- Purpose: lets an operator pull a strap tight round a drone's folding arm joint by hand, and keeps it tight in flight.
- Datum: centre of the fixed ear on the joint's top, seen along the arm; y toward the strap, z up.
- Ear: 14 mm round, 7 mm thick, on a stem from y = -4 to 7. Beside the stem, away from the strap, the joint's flange reaches up to z = -10.
- Pivot: an M5 screw at y = 24, z = 0, held by two strap plates with 7.2 mm between them. Each is 4.8 mm thick and runs down from the pivot 16 mm wide.
- Pull between pivot and ear when shut: 425 N, up to 615 N over the tolerances.
- One gloved hand works it, with roughly 100 N at most, and an open latch must be easy to see.
- Rotor blades sweep above: stay below z = 40.
- Vibration, rain, fertiliser dust.
- 16,000 a year.

The lever has to pull, then stay shut without a second catch. I make it a hook. Its round nose rides over the ear and draws the strap in; behind the nose the face is undercut by 12°, so the strap's pull holds it closed.

The neck over the ear is the weak section, 10.9 mm deep and 6.4 mm thick. With 615 N acting 14 mm below its middle it sees about 77 MPa, half the yield of A380. A hand that starts to open it with 100 N on the tab, 51 mm from the neck, bends it the same way and makes that about 117 MPa, three quarters of the yield. It sees most as the nose passes the ear: the strap is then drawn 0.5 mm further, to about 720 N, which acts 18 mm below the neck's middle, and with some 75 N still on the tab that makes about 143 MPa, nine tenths of the yield. That still allows a die casting, with little to spare, which forms hook, grip and stop in one shot; only the 5.2 mm pivot hole is drilled.

The thumb tab lies 79 mm across from the pivot for leverage. It is 22 mm round and 20 mm wide, hollowed from both sides to a 3 mm web. A heel 16 mm wide stops the lever against the strap plates. Red powder coat makes an open latch show.

CAD program (CadQuery, mm):

```python
"""Latch lever. Its round nose draws the straps tight over the fixed ear, and its raked face then holds it shut.

The ear's centre is at (0, 47) here: x is the brief's y, y is the brief's z plus 47, and z runs along the arm.
"""

import math
import cadquery as cq

EAR_Z = 47
EAR_R = 7
LEVER_Y, LEVER_T, LEVER_TAB = 24, 6.4, (-55, 24)
HOOK_RAKE, HOOK_NOSE = 12, 8  # the hook shuts 0.5 past centre, and takes 70 N on the tab to open


def outline(points, r=0):
    """A polygon whose corners are rounded by r, or by a point's third number."""
    corners = [p[:2] for p in points]
    sketch = cq.Sketch().polygon(corners + corners[:1])
    for p in points:
        if radius := (p[2] if len(p) > 2 else r):
            corner = cq.selectors.NearestToPointSelector((p[0], p[1], 0))
            sketch = sketch.reset().vertices(corner).fillet(radius)
    return sketch.reset()


def polar(r, angle, at=(0, 0)):
    return (at[0] + r * math.cos(math.radians(angle)), at[1] + r * math.sin(math.radians(angle)))


def lean(height, draft):
    return height * math.tan(math.radians(draft))


touch = polar(EAR_R + 0.02, 180 + HOOK_RAKE, (0, EAR_Z))
nose, throat = ((touch[0] + lean(touch[1] - z, HOOK_RAKE), z) for z in (EAR_Z - HOOK_NOSE, EAR_Z + EAR_R + 0.1))
shape = outline([(LEVER_Y + 7, EAR_Z - 7, 6), (LEVER_Y + 7, EAR_Z + 18, 12), (-20, EAR_Z + 18, 20), (LEVER_TAB[0] - 3, LEVER_TAB[1] + 5), (LEVER_TAB[0] + 4, LEVER_TAB[1] - 4),
                 (-24, nose[1], 10), (*nose, 2), (*throat, 4), (LEVER_Y - 8, throat[1], 4), (LEVER_Y - 7, EAR_Z - 7, 6)], 1)

tab = cq.Workplane("XY", origin=(*LEVER_TAB, 0)).circle(22 / 2).extrude(10, taper=2)
heel = cq.Workplane("XY", origin=(LEVER_Y + 9.5, EAR_Z, 0)).slot2D(13, 6).extrude(LEVER_T / 2, taper=2)
stop = cq.Workplane("XY", origin=(LEVER_Y + 13, EAR_Z, 0)).circle(5.3 / 2).extrude(8, taper=2)  # the heel stops against the straps
pocket = cq.Workplane(cq.Plane((*LEVER_TAB, 10), (1, 0, 0), (0, 0, -1))).circle(15 / 2).extrude(10 - 1.5, taper=3)

# one half above the parting plane, then its mirror image, then the pivot hole
lever = (
    cq.Workplane("XY")
    .placeSketch(shape)
    .extrude(LEVER_T / 2, taper=2)
    .union(tab)
    .union(heel)
    .union(stop)
    .cut(pocket)
    .mirror("XY", union=True)
)
pivot = cq.Workplane("XY", origin=(LEVER_Y, EAR_Z, -LEVER_T / 2)).circle(5.2 / 2).extrude(LEVER_T)

result = lever.cut(pivot)
```
